- Carries the customer's gripper on top of a swivel unit and passes its load to the upper bearing. Datum: the top of that bearing's inner ring, heights upward.
- Bearing 25 x 37 x 7 mm, from -7 to 0. The flange slides into it by hand.
- Shaft seal for a 30 mm track, from 0 to 4 mm, in a 37 mm housing bore that opens to 37.8 mm at the housing's top, 4.1 mm up.
- Drive shaft: a 17.97 mm stub with a 10 mm bore, from -9.9 to -1.9 mm, to be joined without play.
- Gripper face at 7.1 mm: four M4 threads, 6 mm deep, and four 6 mm locating holes, 5 mm deep, alternating on a 19 mm circle. At least 8 mm clear through the middle.
- Loads: 800 N axial, 10.4 N m tilt, 5.5 N m torque.
- Washed down; IP67.
- Quantity: 1,500 a year.

The face is washed and handled, so I take stainless 303 and passivate it. The hub, the 30 mm seal track and the stub's socket are turned in one chucking so that they run true. The hub is then ground to 24.99 mm, with a relief groove under the shoulder for the wheel.

The rim is 37 mm across and 2.9 mm thick. It sits 0.2 mm above the seal, and the housing's widened mouth gives it room if the bearing yields under load.

The tool holes are blind, so no water gets through them. An M4 hole, with its drill point, reaches 8.0 mm down, and the metal over the socket is 9.0 mm deep there.

The stub is bonded in. A 3 mm hole crosses the hub at -5.9 mm for two locking pins. The bearing's inner ring covers most of that hole, so the pins can't work out.

The model, in FreeCAD:

```python
"""Flange."""

import math

import FreeCAD as App
import Part
from FreeCAD import Vector

HOLE_CHAMFER = 0.3
LEAD_IN = 0.5
TOP_BEARING_D = 25
TOP_BEARING_Z = 32.9
BEARING_W = 7
FLANGE_Z = TOP_BEARING_Z + BEARING_W
JOURNAL_PLAY = 0.01
LEAD_ANGLE = 30
FLANGE_D, FLANGE_TOP, FLANGE_CHAMFER = 37, 47, 0.5
FLANGE_T = FLANGE_TOP - FLANGE_Z
CENTRE_BORE_D, FLANGE_PCD = 10, 19
TOOL_THREAD, CENTRING_D = 4, 6
TOOL_TAP, CENTRING_DEPTH = 6, 5
SHAFT_SEAL_D, SHAFT_SEAL_W = 30, 4  # shaft seal 30 x 37 x 4, on the upper bearing's outer ring
FLANGE_BOSS_D, FLANGE_RIM_Z, HUB_L, HUB_RELIEF_D = 28, SHAFT_SEAL_W + 0.2, 9.9, 24.6
STUB_D = 18
STUB_L = 8
STUB_Z = FLANGE_Z - HUB_L
PIN_D = 3
PIN_PRESS = 0.01
PIN_Z = STUB_Z + STUB_L / 2
GRIND_RELIEF_W = 0.9
COARSE = {2.5: 0.45, 3: 0.5, 4: 0.7, 5: 0.8, 6: 1}
TAP_RUN_OUT = 2  # pitches drilled past a thread


def core(thread):
    """Tap drill of a coarse thread."""
    return round(thread - COARSE[thread], 2)


def taper_length(large_d, small_d, angle):
    return (large_d - small_d) / 2 / math.tan(math.radians(angle))


def turned(outline):
    """A round piece, from the corners (diameter, z) of its half section."""
    points = [Vector(d / 2, 0, z) for d, z in outline]
    section = Part.Face(Part.makePolygon(points + points[:1]))
    solid = section.revolve(Vector(0, 0, 0), Vector(0, 0, 1), 360)
    if solid.Volume < 0:
        solid.reverse()
    return solid


def bore_tool(steps, chamfer, point=0):
    """A stepped hole down from z = 0: steps (diameter, depth), a chamfered mouth, and a drill's point of that angle."""
    outline, z = [(0, 0)], 0
    for d, depth in steps:
        outline += [(d + 2 * chamfer, 0), (d, -chamfer)] if z == 0 else [(d, -z)]
        outline.append((d, -depth))
        z = depth
    outline.append((0, -z - (taper_length(steps[-1][0], 0, point / 2) if point else 0)))
    return turned(outline)


def tapped(thread, depth, chamfer):
    """A blind tapped hole."""
    return bore_tool([(thread, depth), (core(thread), depth + TAP_RUN_OUT * COARSE[thread])], chamfer, 140)


def flange_outline():
    """From the hub's end over the journal, its grinding relief, the shoulder and the seal's lead-in and track, round the rim to the top face."""
    journal = TOP_BEARING_D - JOURNAL_PLAY
    return [(journal - 2 * LEAD_IN, -HUB_L), (journal, taper_length(2 * LEAD_IN, 0, LEAD_ANGLE) - HUB_L),
            (journal, -GRIND_RELIEF_W), (HUB_RELIEF_D, -GRIND_RELIEF_W), (HUB_RELIEF_D, 0), (FLANGE_BOSS_D, 0),
            (SHAFT_SEAL_D, taper_length(SHAFT_SEAL_D, FLANGE_BOSS_D, LEAD_ANGLE)), (SHAFT_SEAL_D, FLANGE_RIM_Z), (FLANGE_D, FLANGE_RIM_Z),
            (FLANGE_D, FLANGE_T - FLANGE_CHAMFER), (FLANGE_D - 2 * FLANGE_CHAMFER, FLANGE_T)]


def flange_socket():
    """From its mouth in to the floor that the pinion's stub stands against."""
    return [(STUB_D + 2 * HOLE_CHAMFER, -HUB_L), (STUB_D, HOLE_CHAMFER - HUB_L), (STUB_D, STUB_L - HUB_L), (CENTRE_BORE_D, STUB_L - HUB_L)]


def on_pitch_circle(tool, start_angle=0):
    """Four copies of a tool, down from the top face."""
    angles = [math.radians(start_angle + 90 * i) for i in range(4)]
    return [tool.translated(Vector(FLANGE_PCD / 2 * math.cos(a), FLANGE_PCD / 2 * math.sin(a), FLANGE_T)) for a in angles]


mouth = [(CENTRE_BORE_D + 2 * FLANGE_CHAMFER, FLANGE_T), (CENTRE_BORE_D, FLANGE_T - FLANGE_CHAMFER)]
flange = turned([*flange_outline(), *mouth, *reversed(flange_socket())])
centring, tool_thread = bore_tool([(CENTRING_D, CENTRING_DEPTH)], HOLE_CHAMFER), tapped(TOOL_THREAD, TOOL_TAP, chamfer=HOLE_CHAMFER)
for tool in on_pitch_circle(centring) + on_pitch_circle(tool_thread, start_angle=45):
    flange = flange.cut(tool)
pin_hole = Part.makeCylinder((PIN_D - PIN_PRESS) / 2, 2 * TOP_BEARING_D, Vector(-TOP_BEARING_D, 0, PIN_Z - FLANGE_Z), Vector(1, 0, 0))
flange = flange.cut(pin_hole)

result = flange
Part.show(result)
```
